Inside a dry, clear tube, a small camera is tilted by a servo through ±90° at 30° a second and needs a holder between the two. The servo's round horn is 21 mm across, with two M3 threads 15 mm apart; the camera is a 30 g block, 26 × 26 mm and 24 deep, with two M2 threads in its back, 18 mm apart on its centre line, and must look square to the servo's axis. A space of 42 mm radius round the axis and 55 mm beyond the horn is free, the air is dry but warm from lamps, and 20 a year are wanted.

The load is 30 g, so stiffness and a simple shape matter more than strength. I print the cradle solid in ASA, which stands the lamps' warmth, and it needs no tooling.

It is an angle with both legs 3 mm thick. The foot is 26 mm wide, covers the horn and has two 3.4 mm holes. The back stands 13 mm behind the axis, so the 24 mm deep camera block lies nearly centred on it and hardly loads the servo.

The camera's screws sit 20 mm above the horn. Its underside is then at 7 mm, and the M3 heads on the foot end at 4.65 mm, so they pass below it. The foot is screwed on first, then the camera. The back ends at 28 mm, 8 mm above the centres of the M2 holes. Printed standing on its foot, the part needs no support.

CAD program (build123d, mm):

```python
"""Camera cradle."""

import math
from build123d import *

CLEAR = {2: 2.4, 3: 3.4, 4: 4.5, 5: 5.5, 6: 6.6, 8: 9, 10: 11}
SIDES = (-1, 1)


def polar(r, angle):
    return r * math.cos(math.radians(angle)), r * math.sin(math.radians(angle))


def ring_of(diameter, count, start=0):
    return [polar(diameter / 2, start + 360 * k / count) for k in range(count)]


HORN_SCREWS = 15
CRADLE_T = 3
CRADLE_BACK = -13
CAMERA_W = 26
CAMERA_Z = 20
CAMERA_SCREWS = 18


def rounded(corners, r):
    with BuildSketch() as sketch:
        with BuildLine():
            Polyline(*corners, close=True)
        make_face()
        if r:
            fillet(sketch.vertices(), r)
    return sketch.sketch


def box_corners(x, y):
    return [(x[0], y[0]), (x[1], y[0]), (x[1], y[1]), (x[0], y[1])]


def about(middle, size):
    return middle - size / 2, middle + size / 2


HORN_HOLES = ring_of(HORN_SCREWS, 2, 90)
CAMERA_HOLES = [(k * CAMERA_SCREWS / 2, CAMERA_Z) for k in SIDES]

with BuildPart() as cradle:
    with BuildSketch():
        Circle(CAMERA_W / 2)
        add(rounded(box_corners((CRADLE_BACK, 0), about(0, CAMERA_W)), 0))
        with Locations(*HORN_HOLES):
            Circle(CLEAR[3] / 2, mode=Mode.SUBTRACT)
    extrude(amount=CRADLE_T)
    with BuildSketch(Plane.YZ.offset(CRADLE_BACK)):
        add(rounded(box_corners(about(0, CAMERA_W), (0, CAMERA_Z + 8)), 0))
        with Locations(*CAMERA_HOLES):
            Circle(CLEAR[2] / 2, mode=Mode.SUBTRACT)
    extrude(amount=CRADLE_T)

result = cradle.part
```
